Two canisters, one of flux in isopropanol and one of alcohol cleaner, stand on the floor of a soldering machine's cabinet, behind a rear door. This part stands under them and keeps drips and spills off the floor and the electrics.

- Canisters: 5 litres each, 145 × 190 mm in plan and 255 mm high over the handle. They stand side by side and are lifted out by hand to be filled.
- It must hold 0.8 litre spilt around both canisters. It need not hold a whole canister's contents.
- Free floor: 430 mm wide, between a valve panel and a door post, and about 280 mm from front to rear, between a cable loom and the mount of a hose that runs along the floor inside the door. Hose and mount stand 12 mm high, and the tray is lifted over them. A deck is 398 mm above the floor.
- Load: two full canisters, about 9 kg together, with the floor sheet under the whole base.
- It must come out by the rear door for washing, without tools.
- Flux and alcohol may stand in it for days at room temperature.
- 120 machines a year, one in each.

The volume left around the canisters sets the size of this tray.

It measures 330 × 215 × 70 mm outside. With both canisters in it, the free space is (327.6 × 212.6 − 2 × 145 × 190) × 68.8 = 1.0 million mm³, or 1 litre to the brim. The required 0.8 litre therefore stands about 55 mm deep, with 14 mm of wall above it. The canisters have about 11 mm to the walls.

A higher wall would hold more, but each canister has to be lifted over it under the deck. Here that takes 255 + 70 = 325 mm of the 398 mm.

The floor carries the weight, so 1.2 mm sheet is enough. It is 304, which flux and alcohol don't rust. The blank is laser cut and its four sides are folded up; they meet edge to edge at the corners and are welded there, so that it holds liquid. At the foot of each corner the folds leave an opening 2.4 mm square. The weld must fill these four as well, or the tray leaks at its lowest points. It has no holes and no fixings: it simply rests on the floor and lifts out.

The model, in CadQuery:

```python
"""Tank tray."""

import cadquery as cq

WELD_GAP = 0.2
THIN = 1.2
TANK_TRAY = (330, 215, 70)


def channel(w, length, depth, t):
    """A sheet on z = 0, folded up along its two edges that run in y, with an inside radius of t."""
    outside = (
        cq.Workplane("XY")
        .box(w, length, depth, centered=(True, True, False))
        .edges("|Y and <Z")
        .fillet(2 * t)
    )
    inside = (
        cq.Workplane("XY", origin=(0, 0, t))
        .box(w - 2 * t, length, depth, centered=(True, True, False))
        .edges("|Y and <Z")
        .fillet(t)
    )
    return outside.cut(inside)


def pan(w, h, depth, t):
    """A sheet on z = 0 with its four edges folded up and its corners relieved."""
    across = channel(w, h - 4 * t, depth, t)
    along = channel(h, w - 4 * t, depth, t).rotate((0, 0, 0), (0, 0, 1), 90)
    return across.union(along)


def tight_pan(w, h, depth, t):
    """A pan whose walls meet edge to edge, and are welded there to hold liquid."""
    short = 2 * (t + WELD_GAP)
    upper = cq.Workplane("XY", origin=(0, 0, 2.5 * t))
    ends = upper.rarray(w - t, 1, 2, 1).box(
        t, h - short, depth - 2.5 * t, centered=(True, True, False)
    )
    sides = upper.rarray(1, h - t, 1, 2).box(
        w - short, t, depth - 2.5 * t, centered=(True, True, False)
    )
    return pan(w, h, depth, t).union(ends).union(sides)


result = tight_pan(*TANK_TRAY, THIN)
```
